The front of a microscope's illuminator opens so that a service hand can reach the reflector turret. Design the door; it pulls off without tools.

Datum: middle of the lower edge of the door's seat, a vertical plane; x across, y forward, z up. The housing is 134 mm wide. Above z 49.5 its brow follows an arc that stands 1 mm forward at x ±67 and 22 mm in the middle, with its corners rounded by 6 mm, and the door should continue that bow. The seat has two holes of 4.2 mm, 8 deep, at x ±54, z 19. Two flush magnets, 4 mm in diameter, lie at x ±54, z 37; with like magnets of 4 x 3 opposite, they hold about 9 N together.

The turret turns about a vertical axis 28 mm behind the seat and sweeps a radius of 44.8 mm between z 13 and 47. Stray light must stay out. Cleanroom air, alcohol wipes, 200 a year.

The turret sweeps 44.8 - 28 = 16.8 mm in front of the seat, so the door must be a bowed shell and not a plate. Sintered PA12 makes that shape, its pegs and its magnet seats in one piece without a tool, which suits 200 a year. It is painted to match.

The outside follows the brow's bow. The front wall is about 3 mm thick and passes the turret by 2.2 mm in the middle. The hollow is 96 mm wide and open at the top, under the brow. Outside the hollow the ends stay solid and carry the fittings.

Two pegs of 4 mm, 7 long, enter the 4.2 mm holes and carry the door's weight. The magnets only hold it against the seat, and a pull of 9 N frees it. Their pockets are 4.1 mm across and 3 deep, so the glued magnets lie flush. The door is 131 mm wide and ends 0.5 mm under the brow, and its underside slopes up toward the front.

Without a lip, fingers would find no hold for the 9 N: the front is smooth, the underside slopes away from a pull and the end faces are under 2 mm deep. Over the middle 60 mm the front wall therefore runs down to z 1, 3 mm thick; that gives a lip 4.5 to 6 mm high to pull from behind. Left open, the 0.5 mm under the brow would be a slit into the hollow and let stray light in; a strip of soft black foam, 3 mm wide and 1 mm thick, is glued along the front of the top edge from end to end and closes it.

Sintering can put the pegs' spacing of 108 mm out by 0.3 mm, where two round pegs would allow 0.2 mm. One peg is therefore oval, 3.4 mm across x and 4 mm high, which allows 0.4 mm. Flats 3.4 mm apart on a round peg would gain almost nothing, as their corners still meet the hole. Both pegs are kept free of paint and dressed until they slip in.

CAD program (OpenSCAD, mm):

```openscad
// Turret door. Here y runs to the rear, and the brief's datum lies at y = -56, z = 317.

$fn = 96;

eps = 0.01;

HALF = 67;
ARM_NOSE = -78;
ARM_FRONT = -56;
ARM_BOTTOM = 317;
DOOR_TOP = 366.5;  // the brow; foam 1 mm thick, glued on the door's top edge, fills the gap of 0.5
DOOR_MAGNETS = [[-54, 354], [54, 354]];  // about 9 N free the door
DOOR_MAGNET_D = 4;
DOOR_PEGS = [[-54, 336], [54, 336]];
PEG_D = 4;
PEG_OVAL = 3.4;  // width of the second peg: the spacing may be out by 0.4
LIP_HALF = 30;
LIP_BOTTOM = 318;


module rect(u0, u1, v0, v1) {
    translate([u0, v0]) square([u1 - u0, v1 - v0]);
}

module discs(d, spots) {
    for (spot = spots) translate(spot) circle(d = d);
}

// Extrudes a profile in (x, y).
module along_z(z0, z1) {
    translate([0, 0, z0]) linear_extrude(z1 - z0) children();
}

// Extrudes a profile in (y, z).
module along_x(x0, x1) {
    translate([x0, 0, 0]) rotate([90, 0, 90]) linear_extrude(x1 - x0) children();
}

// Extrudes a profile in (x, z).
module along_y(y0, y1) {
    translate([0, y1, 0]) rotate([90, 0, 0]) linear_extrude(y1 - y0) children();
}

// The front of the illuminator from above, bowed, as far back as y = 0.
module arm_plan(inset = 0, corner = 6) {
    half = HALF - inset;
    front = ARM_FRONT - 1 + inset / 2;
    nose = ARM_NOSE + inset;
    bow = front - nose;
    radius = (half * half + bow * bow) / (2 * bow);

    offset(r = corner) offset(delta = -corner)
        intersection() {
            translate([0, nose + radius]) circle(radius, $fn = 360);
            rect(-half, half, nose - 1, 0);
        }
}


difference() {
    along_z(ARM_BOTTOM, DOOR_TOP - 0.5)
        intersection() {
            arm_plan();
            rect(1.5 - HALF, HALF - 1.5, ARM_NOSE - 1, ARM_FRONT);
        }

    along_z(327, DOOR_TOP)
        intersection() {
            arm_plan(3);
            rect(-48, 48, ARM_NOSE, 0);
        }

    // The slope of the underside spares a lip in the middle, which fingers pull from behind.
    difference() {
        along_x(-HALF, HALF)
            polygon([
                [ARM_FRONT - 2, ARM_BOTTOM],
                [ARM_NOSE, 325.5],
                [ARM_NOSE - 1, 325.5],
                [ARM_NOSE - 1, ARM_BOTTOM - 1],
                [ARM_FRONT - 2, ARM_BOTTOM - 1]
            ]);

        along_z(LIP_BOTTOM, 327)
            difference() {
                rect(-LIP_HALF, LIP_HALF, ARM_NOSE - 2, ARM_FRONT);
                arm_plan(3);
            }
    }

    along_y(ARM_FRONT - 3, ARM_FRONT + eps) discs(DOOR_MAGNET_D + 0.1, DOOR_MAGNETS);
}

along_y(ARM_FRONT - eps, ARM_FRONT + 7) {
    discs(PEG_D, [DOOR_PEGS[0]]);
    translate(DOOR_PEGS[1]) scale([PEG_OVAL / PEG_D, 1]) circle(d = PEG_D);
}
```
